- Purpose: clamp battery cable lugs on a copper plate in a marine fuse holder. The plate carries the current.
- Datum: the plate's underside on the stud axis, z up.
- Plate: 4 mm thick, half-hard, hole 10.2 mm. It must be supported from below by metal, at no more than about 150 MPa.
- Above it: up to 10 mm of lugs with 10.5 mm holes, a 2.2 mm spring washer and an M10 x 1.5 nut 8 mm high. A lid is at z 33.5.
- Below it: a glass-filled nylon base, top face at z -0.5. Metal may reach 11 mm from the axis and down to z -9.
- Loads: 21.5 Nm on the nut, about 10.8 kN of clamp force, and 400 N sideways at the tip. A spanner reaches the nut only, so the stud itself must not turn in the base and plate.
- Salty, humid air.
- 40,000 a year.

Cold heading suits 40,000 studs a year: it makes the wide head without cutting bar away. The wire is 316 of heading quality, annealed and only lightly drawn, as hard-drawn wire would split at so wide a head. Extruding the shank from 10.3 to 9.03 mm before threading, which takes 23% off its section, and rolling the thread give the cold work that class 70 needs. Direct thread stress alone is 10,800 / 58 = 186 MPa, and torsion adds to it.

A 15 mm collar carries the plate: 10,800 N over 95 mm² is 114 MPa. It is 4 mm high, so the hexagon below lies under 3.5 mm of nylon. The hexagon is 19 mm across flats and 4.5 mm high, stands at least 2 mm beyond the collar, and resists both turning and pull-out. Its corners measure 21.9 mm, about 2.2 times the shank, which can be headed.

A knurl 3 mm high bites into the plate's hole and passes thread torque to it. The tip is at z 28.5, 4.3 mm past the nut with both lugs fitted and 5 mm below the lid.

The model, in FreeCAD:

```python
"""Stud M10."""

import math

import FreeCAD as App
import Part
from FreeCAD import Vector

PLATE_T = 4
CABLE_STUD = {"d": 10, "pitch": 1.5, "length": 28.5, "hole": 10.2, "collar": 15, "head": 19}
HEAD_H, COLLAR_H, KNURL_H = 4.5, 4, 3
KNURL_TIGHT = 0.1  # the knurl (DIN 82 RAA 0.8) is drawn as its blank; rolling raises the crests 0.4 more across
TIP_CHAMFER = 0.9


def stud_head(stud):
    """The collar bears under the plate at z = 0; the wider hexagon below it keys into the base against torque and pull."""
    collar = Part.makeCylinder(stud["collar"] / 2, COLLAR_H, Vector(0, 0, -COLLAR_H))
    corner_r = stud["head"] / 2 / math.cos(math.pi / 6)
    corners = [Vector(corner_r * math.cos(i * math.pi / 3), corner_r * math.sin(i * math.pi / 3), -COLLAR_H)
               for i in range(6)]
    hexagon = Part.Face(Part.makePolygon(corners + corners[:1])).extrude(Vector(0, 0, -HEAD_H))
    return collar.fuse(hexagon)


def stud_neck(stud):
    """Radius and height from the head up to the thread: the knurl that bites into the plate, a cone, the run-out."""
    knurl, blank = (stud["hole"] + KNURL_TIGHT) / 2, (stud["d"] - 0.65 * stud["pitch"]) / 2
    return [(knurl, 0), (knurl, KNURL_H), (blank, PLATE_T), (blank, PLATE_T + stud["pitch"])]


stud = CABLE_STUD

# The small radii that heading leaves at the head's corners are left off
neck, r = stud_neck(stud), stud["d"] / 2
profile = [(0, 0), *neck, (r, neck[-1][1]), (r, stud["length"] - TIP_CHAMFER),
           (r - TIP_CHAMFER, stud["length"]), (0, stud["length"]), (0, 0)]
face = Part.Face(Part.makePolygon([Vector(x, 0, z) for x, z in profile]))
shank = face.revolve(Vector(0, 0, 0), Vector(0, 0, 1), 360)

result = shank.fuse(stud_head(stud)).removeSplitter()
Part.show(result)
```
